Corner column of a delivery robot's cabinet; one design should serve all four corners, 800 a year. Datum: its vertical axis at the floor, −y toward the doors.

- Floor and ceiling plates are 705 mm apart, each with an M5 screw on the axis.
- In x, the wall lining touches one side 8 mm from the axis, and the outer skin, 8.2 mm from the axis, is bonded to the other side. Left and right columns are mirrored in this.
- Shelf brackets fix through the 2 mm lining with two M3 screws each, at heights 152.7 and 176.7, 329.7 and 353.7, 506.7 and 530.7 mm. Each bracket carries up to 105 N, 20 mm from the column.
- At the front columns, a 4 mm plastic strip on the removable front cover slides in from −y. It is centred 3.35 mm outward of the axis and ends 4.6 mm before it.
- Compression: up to 350 N, from three fully loaded brackets and a share of the roof and skin. Kitchen damp.

Everything except the threads is constant along the length, so an extruded section does the work, and one die is cheap enough for 800 pieces a year. 6063-T6 extrudes cleanly and resists damp bare.

The section is 16 mm wide, to fill the gap between lining and skin but for 0.2 mm of glue, and 22 mm deep. On the door side it has two grooves, 4.3 mm wide and 7.5 mm deep. A strip enters the outer one by 7.4 mm with 0.3 mm of play. Having both makes left and right the same piece.

A solid web 9 mm thick crosses the middle. Its 4.2 mm core is tapped M5, 16 mm deep, at both ends, and the six M3 holes run through it sideways. A bracket pulls on its upper screw with 105 × 20 / 24 = 88 N. The back is an open channel, which saves metal.

About 213 mm² remains, so compression is 1.6 MPa.

The model, in CadQuery:

```python
"""Upright."""

from math import radians, tan
import cadquery as cq

CAB_W = 520
SKIN_T, SEAM = 3, 0.2
SHELF_W, SHELF_T, SHELF_Z, SHELF_PITCH = 450, 5, 545.5, 177
SHELF_LEVELS = [SHELF_Z + k * SHELF_PITCH for k in range(3)]
FLOOR_Z = 377
UPRIGHT_W = 16
UPRIGHT_D = 20
UPRIGHT_L = 705
UPRIGHT_FLANGE, UPRIGHT_WEB, UPRIGHT_CORE, UPRIGHT_TAP, UPRIGHT_NOSE = 2.5, 9, 4.2, 16, 2
PLATE_X = CAB_W / 2 - SKIN_T - SEAM
LINER_T = 2
LINER_X = PLATE_X - UPRIGHT_W - LINER_T
HOLDER_T = 3
HOLDER_PITCH = 24
HOLDER_DRAFT = 1
LEDGE_T = 3
SHELF_PLAY = 0.5
GUSSET_L = LINER_X - HOLDER_T - SHELF_W / 2 - SHELF_PLAY
LAP_T = 4
LAP_PLAY = 0.3
HOLDER_LEVELS = [z - (SHELF_T + LEDGE_T) / 2 + (GUSSET_L + SHELF_PLAY) * tan(radians(HOLDER_DRAFT)) for z in SHELF_LEVELS]
HOLDER_HOLES = [z + s * HOLDER_PITCH / 2 - FLOOR_Z for z in HOLDER_LEVELS for s in (-1, 1)]

hollow, groove = UPRIGHT_W - 2 * UPRIGHT_FLANGE, LAP_T + LAP_PLAY

pocket = (
    cq.Workplane("XY", origin=(0, UPRIGHT_D / 2, 0))
    .rect(hollow, UPRIGHT_D - UPRIGHT_WEB)
    .extrude(UPRIGHT_L)
)
grooves = (  # the outer one takes a jamb strip
    cq.Workplane("XY", origin=(0, -UPRIGHT_D / 2 - UPRIGHT_NOSE, 0))
    .rarray(hollow - groove, 1, 2, 1)
    .rect(groove, UPRIGHT_D + 2 * UPRIGHT_NOSE - UPRIGHT_WEB)
    .extrude(UPRIGHT_L)
)
upright = (
    cq.Workplane("XY", origin=(0, -UPRIGHT_NOSE / 2, 0))
    .rect(UPRIGHT_W, UPRIGHT_D + UPRIGHT_NOSE)
    .extrude(UPRIGHT_L)
    .cut(pocket)
    .cut(grooves)
)

# pocket floor corners, then all the others
upright = upright.edges("|Z").filter(lambda e: 0 < e.Center().y < UPRIGHT_WEB / 2 + 0.1).fillet(2)
upright = (
    upright.edges("|Z")
    .filter(lambda e: e.Center().y < 0 or e.Center().y > UPRIGHT_D / 2 - 0.1)
    .fillet(0.5)
)

core = cq.Workplane("XY").circle(UPRIGHT_CORE / 2).extrude(UPRIGHT_L)
bottom_tap = cq.Workplane("XY").circle(2.5).extrude(UPRIGHT_TAP)
top_tap = cq.Workplane("XY", origin=(0, 0, UPRIGHT_L)).circle(2.5).extrude(-UPRIGHT_TAP)
holder_holes = (
    cq.Workplane("YZ")
    .pushPoints([(0, z) for z in HOLDER_HOLES])
    .circle(1.5)
    .extrude(UPRIGHT_W, both=True)
)

result = upright.cut(core).cut(bottom_tap).cut(top_tap).cut(holder_holes)
```
